- Stands behind the air inlet of a generator set's canopy. It lets cooling air in and keeps engine noise from going straight out.
- Datum: the inlet panel's inner face, at the middle of its five grilles. Their openings span 226 mm to each side and 397 mm up and down.
- Canopy posts stand at least 276 mm to each side. The alternator's body comes within 210 mm of the panel. Its foot, 100 mm wide, reaches to 115 mm from the panel; the foot's top slopes from 395 mm below the datum, at 265 mm from the panel, to 427 mm below at its end. The panel's folded edges, 20 mm deep, lie 439 mm below and 445 above; the roof's foam is 471 above.
- It carries a sheet of acoustic foam, 454 x 790 x 25 mm, facing the grilles.
- All the air for a 420 mm fan (0.139 m²) passes here.
- Some rain blows in through the grilles. The engine shakes the canopy.
- 1,500 a year.

Air has to turn a corner here, and sound has to turn it too, past foam. I chose a deep hat section, closed at the sides and open above and below. It is 468 mm wide and 800 mm high, so seen level from inside it hides all five grilles.

The depth is 170 mm, which leaves 40 mm to the alternator's body. Clear of the foam, each open end measures 465 x 143.5 mm. Together that is 0.133 m², close to the fan's 0.139. The roof's foam is only 71 mm above the upper end, and the alternator's foot stands 15 to 27 mm below the lower one, under 100 x 55 mm of it, so the flow is still to be tested.

Four straight folds in 1.5 mm DC01 make the whole piece on a brake, with no drawing die. The deep side walls stiffen the large face. Flanges reach 17 mm beyond the walls and give a flat strip for spot welds to the panel; they end at least 25 mm short of the posts. Blown-in rain runs down and drops out of the open foot.

The part in build123d (millimetres):

```python
"""Inlet baffle, drawn in the generator set's place: the brief's datum is at (331, 395, 712), the grilles lie toward +y, and z is up."""

import math
from build123d import *

FRONT = (0, -1, 0)
HALF = 395
SHEET = 1.5
BAFFLE_X, BAFFLE_Z, BAFFLE_DEPTH = (97, 565), (312, 1112), 170


def both(half):
    return (-half, half)


def folded(t, *flats, r=None):
    """Sheet of thickness t, from flats given by their outside spans (x, y, z). Each flat is bent, with inside radius r, from the
    first earlier one that it meets; where it meets others the corner stays open. A bend that ends inside a flat is relieved."""
    r, gap = r or t, 0.2
    flats = [[sorted(span) for span in flat] for flat in flats]
    thin = [min(range(3), key=lambda k: flat[k][1] - flat[k][0]) for flat in flats]
    room = lambda spans: Solid.make_box(*(abs(spans[k][1] - spans[k][0]) for k in range(3)), Plane(tuple(min(spans[k]) for k in range(3))))
    trims, bends = [[] for _ in flats], []
    for j, child in enumerate(flats):
        hung = False
        for i, parent in enumerate(flats[:j]):
            lap = [(max(a[0], b[0]), min(a[1], b[1])) for a, b in zip(parent, child)]
            if any(hi - lo < 1e-6 for lo, hi in lap):
                continue
            u, v = thin[i], thin[j]
            if u != v and hung:
                for k in (i, j):
                    trims[k].append(room([(lo - gap, hi + gap) for lo, hi in lap]))
            elif u != v:
                w = 3 - u - v
                inward = {u: math.copysign(1, sum(child[u]) - sum(lap[u])), v: math.copysign(1, sum(parent[v]) - sum(lap[v]))}
                reach = lambda depth: {k: (lap[k][way < 0], lap[k][way < 0] + way * depth) for k, way in inward.items()}
                zone = reach(r + t) | {w: lap[w][::-1]}
                axis = Plane(tuple(zone[k][1] for k in range(3)), z_dir=tuple(float(k == w) for k in range(3)))
                outer, inner = (Solid.make_cylinder(radius, lap[w][1] - lap[w][0], axis) for radius in (r + t, r))
                bends.append((room(zone), room(zone).cut(room(zone).cut(outer), inner)))
                reliefs = [room(reach(r + 1.5 * t) | {w: (end, end + way * t)}) for end, way in zip(lap[w], (-1, 1))]
                for k in (i, j):
                    trims[k] += [room(zone), *reliefs]
            hung = True
    faces = [room(flat).cut(*trim) if trim else room(flat) for flat, trim in zip(flats, trims)]
    arcs = [arc.cut(*(other for other, _ in bends if other is not zone)) if len(bends) > 1 else arc for zone, arc in bends]
    add([solid for shape in faces + arcs for solid in shape.solids()])


def tray(t, x, y, z, floor):
    """The flats of an open box with these outside spans, whose floor looks that way."""
    spans, k = [sorted(span) for span in (x, y, z)], [abs(v) for v in floor].index(1)
    wall = lambda axis, high: [(span[high], span[high] + (-t if high else t)) if n == axis else span for n, span in enumerate(spans)]
    return [wall(k, floor[k] > 0)] + [wall(axis, high) for axis in range(3) if axis != k for high in (False, True)]


def deep(side, outer, inner):
    """The span in y between two depths under a long wall's outer face."""
    return (side * (HALF - outer), side * (HALF - inner))


with BuildPart() as baffle:
    folded(SHEET, *tray(SHEET, BAFFLE_X, deep(1, 0, BAFFLE_DEPTH), BAFFLE_Z, FRONT)[:3],
           *[((x - way * SHEET, x + way * 17), deep(1, 0, SHEET), BAFFLE_Z) for x, way in zip(BAFFLE_X, both(1))])

result = baffle.part
```
